Please design the pinion shaft that links the fast and slow halves of a servo's gear train, across a web in the case. All stations are rearward from the case's front face.

Its teeth drive a 42-tooth wheel, module 0.6, 20°, shift −0.4, at 25.2 to 32.7, on an axis 16.2 mm away, at 42:12. Two ball bearings, 5 mm bore, sit at 9 to 13 and 33 to 37. A wheel with a ground 4.965 mm bore is pressed on behind, from 37.0 to 41.5, with its hub against the rear bearing's inner ring. The shaft goes in from the front, and that wheel from the rear.

From 41.8 on, another wheel's teeth pass 1.7 mm from the axis. Worst torque is 2.3 N m, with about 1.7 N m of bending at the rear bearing's front edge. Speed is 480 rpm, in grease. Quantity: 500 a year.

Everything behind station 33.0 must pass through a 5 mm bearing, so the shaft stays at 4.99 mm from there to its end. One ground diameter slides into the bearing and gives the wheel 0.025 mm of press. It stops at 41.5, 0.3 mm short of the passing wheel.

The piece is 420 stainless, turned, hobbed, hardened and ground. Twelve teeth with a shift of +0.4 escape undercutting. They span 24.9 to 32.8, a little more than the wheel. The shank ahead is 6.1 mm, just below the 6.18 mm tooth root, so the hob clears it.

A 6.1 mm collar at 33.0 and the wheel's hub hold the rear bearing's inner ring between them, which fixes the shaft endways. The front shoulder keeps 0.1 mm of play.

The grinding groove at that collar is 4.79 mm: 16 × 2.3 N m / (π × 4.79³) = 107 MPa of twist, with some 158 MPa of bending.

The model, in FreeCAD:

```python
"""Second pinion. Z runs rearward from its front end, which lies at station 9."""

import math

import FreeCAD as App
import Part
from FreeCAD import Vector

FRONT_L = 9
BODY_Y = FRONT_L
FRONT_SPIGOT = 4
DECK_Y = BODY_Y + FRONT_SPIGOT


class Gear:
    """Spur teeth of 20 degrees; backlash is taken off each tooth."""

    def __init__(self, module, teeth, shift, backlash=0.03):
        self.module = module
        self.teeth = teeth
        self.shift = shift
        self.backlash = backlash

    @property
    def pitch_r(self):
        return self.module * self.teeth / 2

    @property
    def tip_r(self):
        return self.pitch_r + self.module * (1 + self.shift)

    @property
    def root_r(self):
        return self.tip_r - 2.25 * self.module

    @property
    def base_r(self):
        return self.pitch_r * math.cos(PRESSURE)

    def half_tooth(self, r):
        """Half the angle that a tooth spans at radius r."""
        thick = self.module * (math.pi / 2 + 2 * self.shift * math.tan(PRESSURE)) - self.backlash
        roll = math.acos(min(1, self.base_r / r))
        return math.degrees(thick / (2 * self.pitch_r) + math.tan(PRESSURE) - PRESSURE - math.tan(roll) + roll)


class Step:
    """A length of a shaft, up to station end."""

    def __init__(self, d, end, ground=False):
        self.d = d
        self.end = end
        self.ground = ground


class Bearing:
    """ring: the outside of the inner ring."""

    def __init__(self, bore, outside, width, ring):
        self.bore = bore
        self.outside = outside
        self.width = width
        self.ring = ring


PRESSURE = math.radians(20)
PINION_2 = Gear(0.6, 12, 0.4)
GEAR_GAP = 0.3
OUTPUT_GEAR_Y, OUTPUT_GEAR_W = 13.4, 11.5
WHEEL_3_Y = OUTPUT_GEAR_Y + OUTPUT_GEAR_W + GEAR_GAP
WHEEL_3_W = 7.5
WEB_Y, WEB_T = WHEEL_3_Y + WHEEL_3_W + GEAR_GAP, 4.6
WEB_BACK_Y = WEB_Y + WEB_T
WHEEL_2_Y = WEB_BACK_Y + GEAR_GAP
WHEEL_2_W = 3.6
GEAR_2_BEARING = Bearing(5, 13, 4, 7.6)
END_PLAY = 0.1  # between the front shoulder and the front bearing, so that the two bearings never load each other endways
JOURNAL_PLAY = 0.01
SMALL_LEAD = 0.2
UNDERCUT_W, UNDERCUT = 0.6, 0.1
GEAR_2_SHANK = 6.1
COLLAR_L = 0.2
PINION_2_Y, GEAR_2_JOURNAL = DECK_Y - GEAR_2_BEARING.width, GEAR_2_BEARING.bore - JOURNAL_PLAY
PINION_2_STEPS = (
    Step(GEAR_2_JOURNAL, DECK_Y + END_PLAY, True), Step(GEAR_2_SHANK, WHEEL_3_Y - GEAR_GAP), Step(2 * PINION_2.tip_r, WEB_Y - COLLAR_L),
    Step(GEAR_2_SHANK, WEB_Y), Step(GEAR_2_JOURNAL, WHEEL_2_Y + WHEEL_2_W, True))


def polar(r, angle):
    return Vector(r * math.cos(math.radians(angle)), r * math.sin(math.radians(angle)), 0)


def half_section(points):
    """A face through (radius, z) points, to be revolved about Z."""
    corners = [Vector(r, 0, z) for r, z in points]
    return Part.Face(Part.makePolygon(corners + corners[:1]))


def spline(points):
    curve = Part.BSplineCurve()
    curve.interpolate(points)
    return curve.toShape()


def gear_outline(gear):
    """Involute teeth, the first on +X; they stand a little past the blank, which gives their tips."""
    start, end = max(gear.base_r, gear.root_r), gear.tip_r + 0.05 * gear.module
    radii = [start + (end - start) * share for share in (0, 0.12, 0.35, 0.65, 1)]
    step, foot = 360 / gear.teeth, gear.half_tooth(start)
    rising, falling = ([polar(r, side * gear.half_tooth(r)) for r in radii] for side in (-1, 1))
    gap = Part.makePolygon([falling[0], polar(gear.root_r, foot), polar(gear.root_r, step - foot), polar(start, step - foot)])
    tooth = [spline(rising), Part.LineSegment(rising[-1], falling[-1]).toShape(), spline(falling[::-1]), *gap.Edges]
    edges = [edge.rotated(Vector(0, 0, 0), Vector(0, 0, 1), k * step) for k in range(gear.teeth) for edge in tooth]
    return Part.Face(Part.Wire(edges))


def stepped(start, steps, stock=0.0):
    """A shaft's outside as (radius, z), with its ends chamfered and grinding stock on its ground steps."""
    profile, z = [], 0
    for step in steps:
        r = step.d / 2 + stock * step.ground
        profile += [(r, z), (r, step.end - start)]
        z = step.end - start
    (first, _), (last, _), edge = profile[0], profile[-1], SMALL_LEAD + stock
    return [(first - edge, 0), (first, edge), *profile[1:-1], (last, z - edge), (last - edge, z)]


def undercuts(start, steps):
    """(diameter, z of the front flank) of the groove in which the grinding wheel runs out at each shoulder."""
    grooves = []
    for front, rear in zip(steps, steps[1:]):
        small = min(front, rear, key=lambda step: step.d)
        if small.ground:
            grooves.append((small.d - 2 * UNDERCUT, front.end - start - UNDERCUT_W * (small is front)))
    return grooves


def make_toothed_shaft(gear, profile, grooves):
    length = profile[-1][1]
    blank = half_section([(0, 0), *profile, (0, length)]).revolve(Vector(0, 0, 0), Vector(0, 0, 1), 360)
    # the blank's seam lies between two teeth, clear of their tips
    blank = blank.rotated(Vector(0, 0, 0), Vector(0, 0, 1), 180 / gear.teeth)
    shaft = blank.common(gear_outline(gear).extrude(Vector(0, 0, length)))
    for d, z in grooves:
        ring = Part.makeCylinder(d, UNDERCUT_W, Vector(0, 0, z)).cut(Part.makeCylinder(d / 2, UNDERCUT_W, Vector(0, 0, z)))
        shaft = shaft.cut(ring)
    return shaft.removeSplitter()


gear = PINION_2
start = PINION_2_Y
steps = PINION_2_STEPS

result = make_toothed_shaft(gear, stepped(start, steps), undercuts(start, steps))
Part.show(result)
```
